Reel racks hang on the left and rear edges of a machine's deck. Each has two of these side plates, one at either end.

Coordinates: x from the deck's edge, negative outward; z above the bench.
- Six tie rods with M3 threads in their ends: (-159, 63), (-53, 63), (-14, 161), (-11, 213), (-37, 204), (-105, 243).
- 178 mm reels lie on the first two rods, centred near (-106, 140). The plate must cover most of the end reel's side.
- A mounting block on the deck takes two M4 screws at (-21, 186) and (-7, 191).
- A bar with peeling units takes two M4 screws at (-127.7, 266.9) and (-140.3, 257.1).
- A loaded rack weighs 10 kg: 50 N on each plate, at x = -106.
- Stay outside the deck's edge and above the bench.
- In plain view, touched at every reel change.
- One plate must serve at either end; 1,600 a year.

All neighbours are met by holes in one plane, so this is a flat blank. A flat plate has no hand, and one drawing serves both ends of both racks. I laser-cut it from 3 mm stainless 304: brushed sheet needs no paint that reels would scratch.

The critical place is the pair of mounting screws. The load of 50 N acts 92 mm outside their middle, 4,600 N mm. The screws are 15 mm apart, so each takes about 310 N from this moment. The outer one also bears its 25 N share of the load, about 330 N in all, and its hole's edge sees 330 / (4 x 3) = 28 MPa.

The outline runs from x = -188 to -2, which leaves 2 mm to the deck's edge, and from z = 58 to 312, so it encloses all rods and the bar. Three windows and a 14 mm hole lighten the plate between the screw points. The sharper outer corners are rounded by 3 to 20 mm and the windows' corners by 5 mm, and the blank is tumbled, because hands reach past these edges.

The model, in CadQuery:

```python
"""Rack plate."""

import math
import cadquery as cq

SIDES = (-1, 1)
CLEAR = {2: 2.4, 2.5: 2.9, 3: 3.4, 4: 4.5, 5: 5.5}  # ISO 273 medium


def sin(degrees):
    return math.sin(math.radians(degrees))


def cos(degrees):
    return math.cos(math.radians(degrees))


RACK_T = 3
RACK_LOW, RACK_RODS = 58, [(-159, 63), (-53, 63), (-14, 161), (-11, 213), (-37, 204), (-105, 243)]
RACK_EYE, RACK_EYE_D = (-105, 142), 14
RACK_WINDOWS = [  # four corners each, and a point on the curved side between the last and the first
    ([(-77, 207), (-83, 166), (-113, 174), (-118, 211)], (-98, 212)),
    ([(-37, 163), (-73.5, 156), (-75.5, 125), (-42, 109)], (-34, 139)),
    ([(-68, 81), (-87, 114.5), (-117, 111), (-128, 76)], (-102, 72.5))]
MOUNT_SCREWS = [(-21, 186), (-7, 191)]
PEEL_AT, PEEL_TILT = (-134, 262), 38  # between the end screws of the bar that carries the peel boxes
PEEL_BAR_SCREWS = 16
PEEL_BAR_HOLES = [(PEEL_AT[0] + s * PEEL_BAR_SCREWS / 2 * cos(PEEL_TILT), PEEL_AT[1] + s * PEEL_BAR_SCREWS / 2 * sin(PEEL_TILT)) for s in SIDES]


plate = (
    cq.Workplane("XZ")
    .moveTo(-136, 314)
    .lineTo(-190, 263)
    .threePointArc((-154, 175), (-170, 95))
    .lineTo(-170, RACK_LOW)
    .lineTo(-52, RACK_LOW)
    .threePointArc((-18, 83), (-2, 120))
    .lineTo(-2, 219)
    .threePointArc((-72, 262), (-136, 314))
    .close()
    .extrude(-RACK_T)
)
for (x, z), r in (((-136, 314), 6), ((-190, 263), 5), ((-170, 95), 20), ((-170, RACK_LOW), 7), ((-2, 219), 3)):
    plate = plate.edges(cq.selectors.NearestToPointSelector((x, RACK_T / 2, z))).fillet(r)

for corners, bulge in RACK_WINDOWS:
    window = (
        cq.Workplane("XZ")
        .polyline(corners)
        .threePointArc(bulge, corners[0])
        .close()
        .extrude(-RACK_T)
        .edges("|Y")
        .fillet(5)
    )
    plate = plate.cut(window)

for points, d in (
    ([RACK_EYE], RACK_EYE_D),
    (RACK_RODS, CLEAR[3]),
    (MOUNT_SCREWS + PEEL_BAR_HOLES, CLEAR[4]),
):
    plate = plate.cut(cq.Workplane("XZ").pushPoints(points).circle(d / 2).extrude(-RACK_T))

result = plate
```
